On the side of a robot's turret is a five-sided housing where the cables turn outward. Its flat face is open, so that hands can reach the cables, and has to be closed in use.

Seen from outside, with x forward from the waist axis and z up from the floor, the face has corners at (-26, 374), (37, 311), (2, 264), (-96, 264) and (-96, 298). The opening runs parallel to these edges, 12 mm inside them. M4 threads, 10.4 mm deep, are at (-26, 364), (27.5, 310.5), (-1.5, 271) and (-89, 271).

The cables leave by a slot in the sloping front wall, so nothing passes through this piece. But the slot, 44 mm wide and midway between the first two corners, runs out into the face and breaks its rim there; this piece closes the slot's open side. It meets weld sparks, oily dust and the odd elbow, and it is seen from the front of the cell. It need not be watertight. 300 a year.

The opening and the threads settle most of this piece. What remains is how it sits on the face and how stiff it is.

I cut it by laser from 3 mm S235 and powder-coat it. Steel shrugs off sparks, and a flat blank needs no tool. At 3 mm it is stiff enough to lean on across the longest gap between screws, 112 mm, without a folded rim.

The outline stays 0.5 mm inside the face's nominal edge. The casting's draft takes half of that, and a sand casting can be 1 mm out, so the cover may overhang by about 0.8 mm in places; with its edges deburred, that does no harm. There is still a nominal 11.5 mm of overlap round the opening, except at the cables' slot: there the cover's edge bridges 44 mm with nothing under it, held by a screw on each side, 76 mm apart. Corners are rounded to 5 mm. Four 4.5 mm holes take M4 × 12 screws, with 0.25 mm of play all round to suit the drilled threads.

The part in OpenSCAD (millimetres):

```openscad
// Outlet cover, lying flat: x is forward, y is the height above the floor, and the side at z = 0 goes against the turret.

$fn = 96;

PLATE = 3;
OUTLET = [[-26, 374], [37, 311], [2, 264], [-96, 264], [-96, 298]];
OUTLET_SCREWS = [[-26, 364], [27.5, 310.5], [-1.5, 271], [-89, 271]];
CLEARANCE = 4.5;  // hole diameter for the M4 screws
eps = 0.01;

// The five-sided cable outlet, made larger or smaller all round.
module outlet_outline(grow, radius) {
    offset(r = radius)
        offset(delta = grow - radius)
            polygon(OUTLET);
}

module clearances() {
    for (p = OUTLET_SCREWS)
        translate([p[0], p[1], -eps])
            cylinder(d = CLEARANCE, h = PLATE + 2 * eps);
}

difference() {
    linear_extrude(PLATE)
        outlet_outline(-0.5, 5);
    clearances();
}
```
